The tilting camera head of a small drone has a dark front panel, which also holds the camera. Datum: optical axis, z forward from the panel's outer face, in mm.

- Head: an opening 18.7 wide and 10.7 high in a wall 1.1 thick. The room behind is 20.2 x 12.2. Two ribs, more than 7.8 either side of the axis, stand 2.35 behind the outer face.
- The head closes from both sides round the panel, without screws in it.
- Camera: a lens 6.5 across and 4.0 long on a block 8.5 square and 2.6 thick, 0.6 g. It sees 120 degrees, and its tip belongs 0.2 behind the outer face.
- The picture must stay level while the head tilts through 90 degrees.
- It faces forward and can be struck in a crash.
- 100,000 a year, unpainted.

Since this panel can be struck in a crash, it is black polycarbonate, which is tough and needs no paint. The lens looks through a hole, so the panel need not be clear.

The face is 18.6 x 10.4 mm and fills the head's opening. Behind it a flange of 19.6 x 11.2 mm, 1.0 mm thick, sits between the head's wall and its ribs. The two halves of the head trap it as they close.

A collar runs back to 4.2 mm behind the face. The camera's block stops against its end, which puts the 4.0 mm lens 0.2 mm inside. The bore is 6.58 mm, close enough to centre the lens. Two cheeks stand beside the block and keep the picture level. Each leaves 0.03 mm of room at its free end and, because of its draft, 0.014 mm at the collar. A drop of glue at each cheek holds the block against the collar. At the front the bore flares to 9.1 mm, so its edge stays out of the 120-degree view.

The model, in build123d:

```python
"""Camera window. Its face looks along +z from z = 0."""

import math
from build123d import *

CASE = 1.1  # thickness of the head's wall and of the cheeks
RIB = 1.0
DRAFT = 0.6  # degrees, on the cheeks; the collar and the bore are straight
TAPER = math.tan(math.radians(DRAFT))
WINDOW_W, WINDOW_H = 18.6, 10.4
LENS_D = 6.5
LENS_L = 4.0
SENSOR_W = 8.5


def outline(corners, inset=0.0, z=0.0):
    """A closed outline through corners (x, y, radius), with its sides moved inward by inset."""
    points, count = [Vector(c[0], c[1], z) for c in corners], len(corners)
    hand = math.copysign(1, sum(points[k - 1].cross(points[k]).Z for k in range(count)))
    ends = []
    for k, corner in enumerate(corners):
        a, b = (points[k] - points[k - 1]).normalized(), (points[(k + 1) % count] - points[k]).normalized()
        turn = math.atan2(a.cross(b).Z, a.dot(b))
        tip = points[k] + (Vector(-a.Y, a.X) + Vector(-b.Y, b.X)) * (hand * inset / (1 + a.dot(b)))
        r = max(corner[2] - inset * math.copysign(1, turn * hand), 0.2) if len(corner) > 2 and corner[2] else 0
        reach = r * math.tan(abs(turn) / 2)
        ends.append((tip - a * reach, tip + (b - a).normalized() * (r / math.cos(turn / 2) - r) if r else None, tip + b * reach))
    edges = []
    for k, (start, middle, end) in enumerate(ends):
        if middle is not None:
            edges.append(Edge.make_three_point_arc(start, middle, end))
        edges.append(Edge.make_line(end, ends[(k + 1) % count][0]))
    return Wire(edges)


def prism(corners, z0, z1, inset0=0.0, inset1=None, at=Plane.XY):
    """An outline drawn from z0 to z1; its draft is the difference of the two insets."""
    return Solid.make_loft([at * outline(corners, inset0, z0), at * outline(corners, inset0 if inset1 is None else inset1, z1)], ruled=True)


def drafted(corners, z0, z1, inset=0.0, taper=TAPER, at=Plane.XY):
    """An outline that narrows from z0 toward z1."""
    return prism(corners, z0, z1, inset, inset + taper * abs(z1 - z0), at)


def oblong(x0, x1, y0, y1, r=0):
    return [(x0, y0, r), (x1, y0, r), (x1, y1, r), (x0, y1, r)]


def block(x0, x1, y0, y1, z0, z1, r=0, taper=0.0, at=Plane.XY):
    return drafted(oblong(x0, x1, y0, y1, r), z0, z1, taper=taper, at=at)


def rib(a, b, z0, z1, thick=RIB, at=Plane.XY):
    """A drafted rib from a to b in plan, rooted at z0 and thick at its free edge z1."""
    side = Vector(a[1] - b[1], b[0] - a[0]).normalized() * (thick / 2)
    corners = [(p[0] + s * side.X, p[1] + s * side.Y) for p, s in ((a, -1), (b, -1), (b, 1), (a, 1))]
    return drafted(corners, z1, z0, taper=-TAPER, at=at)


def peg(centre, z0, z1, d, taper=TAPER, at=Plane.XY):
    """A boss or a cored hole: d across at z0, narrowing toward z1."""
    plane, high = Plane(at.from_local_coords((*centre, z0)), x_dir=at.x_dir, z_dir=at.z_dir * math.copysign(1, z1 - z0)), abs(z1 - z0)
    return Solid.make_cone(d / 2, d / 2 - taper * high, high, plane) if taper else Solid.make_cylinder(d / 2, high, plane)


def mirrored(*solids):
    """Solids of the right side, and their images on the left."""
    return [*solids, *(s.mirror(Plane.XZ) for s in solids)]


with BuildPart() as window:
    add([block(-WINDOW_H / 2, WINDOW_H / 2, -WINDOW_W / 2, WINDOW_W / 2, -CASE - 0.3, 0, 0.8), block(-WINDOW_H / 2 - 0.4, WINDOW_H / 2 + 0.4, -WINDOW_W / 2 - 0.5, WINDOW_W / 2 + 0.5, -CASE - 1.2, -CASE - 0.2, 0.5)])
    seat, cheek = -LENS_L - 0.2, (SENSOR_W + CASE) / 2 + 0.03
    add(peg((0, 0), -CASE - 1, seat, SENSOR_W + 0.6, 0))  # the sensor block stops on this collar, and two cheeks keep it level
    add(mirrored(rib((-SENSOR_W / 2, cheek), (SENSOR_W / 2, cheek), -CASE - 1, seat - 1.5, CASE)))
    add([peg((0, 0), 0, -0.5, LENS_D + 2.6, 1.2), peg((0, 0), 0, seat, LENS_D + 0.08, 0), peg((0, 0), seat, seat + 0.2, LENS_D + 0.48, 1)], mode=Mode.SUBTRACT)

result = window.part
```
